- Takes the scrape when a demolition machine's hood brushes along a wall.
- It runs along the upper edge of a 4 mm thick rub strip that is welded to the hood's flat steel side. The strip's top edge is 1,025 mm over the floor.
- At that height the side panel begins about 93 mm behind the hood's front line, and its edge slopes back at 48°. It ends 1,117 mm behind that line.
- The panel's outer face stands up to 589 mm from the machine's centreline. Nothing may stand out past 610 mm, the tracks' edge.
- The hood is lifted by hand, so every kilogram counts.
- 240 a year.

The bead has to stand out further than the strip, yet stay inside the tracks. From 589 to 610 mm there are 21 mm to use. A 10 mm square bar reaches 599 mm: 6 mm proud of the strip, and 11 mm inside the limit.

Square mild-steel bar comes in this size, so the part is only sawn to length and welded on. Its flat faces lie on the panel and on the strip's edge without any fitting. At 993 mm it weighs 0.8 kg.

The length keeps the bar's ends off the panel's edges: 16 mm in front, measured at the bar's top because the edge slopes, and about 9 mm behind. Both ends are cut square. When the bead is worn down, a new length of the same bar replaces it.

The model, in OpenSCAD:

```openscad
// Rub bead. A square bar along the rub strip's upper edge.
// x runs rearward along the panel from the hood's front line, y up from the strip's top edge.

$fn = 96;

NOSE_Y = -597;
NOSE_TOP = 922;
POD_END = 520;
ROOF_SLOPE = 48;
RUB_STRIP = [950, 1025];
RUB_BEAD = 10;

function rub_ends(z) = [(z - NOSE_TOP) / tan(ROOF_SLOPE) + 16, POD_END - NOSE_Y - 6];

// A box between those faces.
module block(x0, x1, y0, y1, z0, z1) {
    translate([x0, y0, z0])
        cube([x1 - x0, y1 - y0, z1 - z0]);
}

ends = rub_ends(RUB_STRIP[1] + RUB_BEAD);

block(round(ends[0]), ends[1], 0, RUB_BEAD, 0, RUB_BEAD);
```
